Fixing for a small video board in a toy drone, two pieces per craft, so 200,000 a year.

The board measures 18 x 28 mm, weighs 2.6 g and gives off 1 W. It lies over a flat plastic deck. Fences 1 mm high stand beside its long edges and keep it from sliding, so its underside must be 0.3 to 0.7 mm above the deck to stay between them. Cooling air enters at one short end through a notch 9 mm wide, centred on the board, and must be able to flow along under it. The deck begins 4.5 mm in from that end of the board.

In a hard landing the board presses down with about 6 N and then rebounds. There is no room for screws. Solder joints under the board are slightly uneven.

Double-sided foam holds the board without holes, and gives way under uneven solder joints where a hard film would touch only the peaks.

At 0.5 mm thick it puts the board in the middle of the allowed height, with half of the fence still beside its edge. Each strip is 4 mm wide and 14 mm long. Laid lengthwise, 6.5 mm each side of the middle, the two leave a channel 9 mm wide that lines up with the notch, so air runs under the warm board. A single large pad would block it.

Together they have 112 mm² of adhesive. If the rebound pulls as hard as the landing pushes, 6 N is about 0.05 MPa. The strips are die cut from sheet, with 0.5 mm corners.

CAD program (CadQuery, mm):

```python
"""Foam tape."""

import cadquery as cq

FOAM_CORNER = 0.5
TAPE_W = 4
TAPE_L = 14
TAPE_T = 0.5

result = (
    cq.Workplane("XY")
    .box(TAPE_W, TAPE_L, TAPE_T, centered=(True, True, False))
    .edges("|Z")
    .fillet(FOAM_CORNER)
)
```
